A router bed stands on six legs, and each needs a foot. The leg is an upright square steel tube, 260 x 260 mm with 4 mm walls and outer corners of 8 mm radius. Take its axis as the datum.

The foot spreads the leg's load on a concrete floor. It must also take a levelling foot with an M20 stem, which a fitter reaches with a spanner from the outer side of the leg, beyond its face at 130 mm. Some customers will leave the levelling feet out and stand the machine straight on the floor.

The worst leg carries 8 kN. The hall is dry and dusty. We need 360 a year.

The foot has two ways of standing, so I want a flat plate that the leg is welded to, with a tongue on the outer side for the levelling foot. S235 welds to the tube without trouble, and the laser cuts outline and hole in one go.

The plate is 260 mm wide, flush with the leg, and runs 65 mm beyond its outer face. The 22 mm hole sits in the middle of that tongue, 32.5 mm from the face, so an M20 nut of 30 mm across flats turns freely.

That distance sets the thickness. 8 kN at 32.5 mm is 260 N m at the leg's face. If only 90 mm of the width carries it, a 10 mm plate sees 173 MPa, below the steel's 235. At 8 mm it would be 271. The corners have the tube's 8 mm radius.

CAD program (CadQuery, mm):

```python
"""Foot plate."""

import cadquery as cq

LEG, LEG_WALL, FOOT_T, FOOT_OUT, FOOT_HOLE = 260, 4, 10, 65, 22

result = (
    cq.Workplane("XY")
    .center(0, -FOOT_OUT / 2)
    .rect(LEG, LEG + FOOT_OUT)
    .extrude(FOOT_T)
    .edges("|Z")
    .fillet(2 * LEG_WALL)
    .cut(
        cq.Workplane("XY")
        .center(0, -LEG / 2 - FOOT_OUT / 2)
        .circle(FOOT_HOLE / 2)  # for an M20 levelling foot
        .extrude(FOOT_T)
    )
)
```
